When a spraying drone lands, its legs try to spread. This member ties a pair of them together, a third of the way up.

Datum: midway between the legs, on your part's axis, which lies level.
- The legs are 30 mm round tube. Their axes cross your axis at x = ±431.8 and lean inward by 8° going up.
- A split tee on each leg grips 30 mm tube. Its branch reaches 56 from the leg's axis along yours.
- An M5 bolt runs fore and aft through each branch, 38 from the leg's axis.

The pull is about 300 N at the hardest touchdown. The part gets mud, crop and chemicals, and the aircraft is hosed down every day. We need 400 a year, and a bent one should be quick to replace.

This is a straight tie, so a sawn tube with two cross holes is enough. I use 6061-T6, 30 x 1.5, anodised.

The tees fix the diameter. At a bolt hole the wall keeps about 118 mm², so 300 N gives 2.5 MPa. The bolt bears on two walls at 300 / (2 x 5 x 1.5) = 20 MPa. Strength therefore doesn't set the wall; 1.5 mm gives the split tees a firm tube to squeeze.

The length is 828 mm. Because the legs lean in, the bar's upper edge comes closest, and it clears the leg by 0.5 mm. The ends can then be sawn square, with no notch to fit the leg.

The 5.5 mm holes are at ±393.8, in line with the tee bolts. That leaves 20 mm of tube beyond each bolt, ample against tearing out.

CAD program (build123d, mm):

```python
"""Crossbar."""

from functools import cache
from math import radians, tan
from build123d import *

CLEAR = {3: 3.4, 4: 4.5, 5: 5.5, 6: 6.6, 8: 9}  # clearance holes
LEG_D = 30
SPLAY = 8
SKID_X = 480
SKID_Z = 28
TIE_WALL = 1.5
CROSSBAR_Z = 371
CROSSBAR_X = SKID_X - (CROSSBAR_Z - SKID_Z) * tan(radians(SPLAY))
CROSSBAR_L = 2 * round(CROSSBAR_X - 18)
TEE_BOLT = 38


@cache
def make_crossbar():
    with BuildPart() as bar:
        with BuildSketch(Plane.YZ):
            Circle(LEG_D / 2)
            Circle(LEG_D / 2 - TIE_WALL, mode=Mode.SUBTRACT)
        extrude(amount=CROSSBAR_L / 2, both=True)
        with Locations((TEE_BOLT - CROSSBAR_X, 0), (CROSSBAR_X - TEE_BOLT, 0)):
            Cylinder(CLEAR[5] / 2, 2 * LEG_D, rotation=(90, 0, 0), mode=Mode.SUBTRACT)
    return bar.part


result = make_crossbar()
```
